Lens mounts are stacked in the cell of a high-power microscope objective, and something must hold them down yet let us reopen the stack for centring. That is this part.

Datum is the cell's rear face, with depth counted inward. The cell has an M11 x 0.5 internal thread, 5.8 mm deep. The last mount, a ring of 8.0 mm bore and 9.97 mm outside, ends at a depth of 5 mm. Press on it with about 50 N. A coil spring rests on the rear face. Inside the spring a fixed tube, 9 mm in bore and 12.2 mm outside, stops that face when the cell is pushed back 2.5 mm, so nothing may stand out there. The light beam fills up to 8 mm and must pass; shiny surfaces would fog the image. Two objectives in each microscope use it, which makes 40,000 a year.

A threaded ring presses evenly on the mount and comes out again when the lenses need centring. Free-cutting brass takes the fine M11 x 0.5 thread cleanly and runs smoothly in the cell. It is turned from bar and blackened against reflections.

The ring is 4.5 mm long. Tightened onto the mount at 5 mm depth, it ends 0.5 mm below the cell's rear face, clear of the spring and of the stop tube.

Its 8.2 mm bore lets the full 8 mm beam through and still overlaps the mount's end from 8.2 to 9.97 mm. About 1.1 mm of wall remains under the thread.

A slot 1.5 mm wide and 0.8 mm deep crosses the rear face. A forked driver turns the ring by it without touching the glass.

CAD program (build123d, mm):

```python
"""Mount retainer. The cell's rear face lies at z = 25, and depth runs along +z; the slotted end is at z = 25.5."""

from itertools import pairwise
from build123d import *

def steps(start, *lengths):
    """A turned profile of (diameter, z) from cylinders, each given as (diameter, z at its end)."""
    return [point for (_, z0), (d, z1) in pairwise([(0, start), *lengths]) for point in ((d, z0), (d, z1))]


RETAINER_THREAD = (11, 0.5)
CELL_BACK = 25
MOUNT_D = 10
MOUNT_BACK = 30
RETAINER, RETAINER_SLOT = (steps(CELL_BACK + 0.5, (RETAINER_THREAD[0], MOUNT_BACK)), steps(CELL_BACK + 0.5, (8.2, MOUNT_BACK))), (1.5, 0.8)


def turned(outside, bore):
    ends = [(0, outside[-1][1]), (0, bore[-1][1] if bore else outside[0][1])] if not bore or bore[-1][1] < outside[-1][1] else []
    with BuildPart() as body:
        with BuildSketch(Plane.XZ):
            Polygon(*[(d / 2, z) for d, z in [*outside, *ends, *bore[::-1]]], align=None)
        revolve(axis=Axis.Z)
    return body.part


with BuildPart() as retainer:
    add(turned(*RETAINER))
    with BuildSketch(retainer.faces().sort_by(Axis.Z)[0]):
        Rectangle(2 * MOUNT_D, RETAINER_SLOT[0])
    extrude(amount=-RETAINER_SLOT[1], mode=Mode.SUBTRACT)

result = retainer.part
```
